Each flap, aileron and elevator of a survey aircraft is moved by a pushrod through a lever under its skin. For equal angles at servo and surface, the rod's 2 mm pin must sit 24 mm straight below the hinge line, which itself lies 10.6 mm above the surface's flat underside.

The rod ends in a clevis with a slot 2.4 mm wide. Inside the surface, the lever can lie against the flat side of a plywood rib; the skin there is 0.6 mm thick, and 19 mm behind the hinge line there is about 16 mm of height. The surface's round nose fills the space ahead of and around the hinge line. At stall the servo pushes the rod with 83 N, fore and aft. The lever is out in rain and grass, and 250 are needed a year.

A flat plate is enough, since the push lies in its own plane. It is 2 mm 6061-T6, which turns freely in the 2.4 mm slot and does not rust.

The part inside the surface is 16 mm long, from 3 to 19 mm behind the hinge line, and reaches 14 mm above the underside. That gives the glue about 210 mm² on the rib. Below the skin the plate slopes forward to the pin, so that the pin is exactly under the hinge line although the root stands behind it.

At the root, 83 N × 13.4 mm = 1.1 N m on a section 16 × 2 mm gives 13 MPa. The 2 mm pin bears on the wall of its 2.1 mm hole with 21 MPa. The outline is cut by laser with rounded corners, the pin hole is drilled for a true fit, and tumbling takes off the burrs.

The part in build123d (millimetres):

```python
"""Horn, drawn flat: x runs aft from the hinge line, y up from the surface's underside."""

from build123d import *

SUB = Mode.SUBTRACT
HINGE_Z = 10.6
ARM = 24
ARM_T = 2
PIN_HOLE = 2.1


def discs(d, points, mode=SUB):
    with Locations(*points):
        Circle(d / 2, mode=mode)


def outline(corners, r=0):
    """A polygon whose corners are rounded by r, or by their own third value."""
    with BuildSketch() as shape:
        area = sum(a[0] * b[1] - a[1] * b[0] for a, b in zip(corners, [*corners[1:], corners[0]]))
        Polygon(*[c[:2] for c in (corners if area > 0 else corners[::-1])], align=None)
        for c in corners:
            if radius := c[2] if len(c) > 2 else r:
                fillet(shape.vertices().sort_by_distance((c[0], c[1], 0))[0], radius)
    return shape.sketch


HORN_Y = (3, 19)

pin = (0, HINGE_Z - ARM)
with BuildPart() as horn:
    with BuildSketch():
        add(outline([(HORN_Y[0], 14, 1), (HORN_Y[1], 14, 1), (HORN_Y[1], -1), (3.5, pin[1] - 3, 3), (-3, pin[1] - 3, 2.9), (-3, pin[1] + 2, 3),
                     (HORN_Y[0], -1)]))
        discs(PIN_HOLE, [pin])
    extrude(amount=ARM_T)

result = horn.part
```
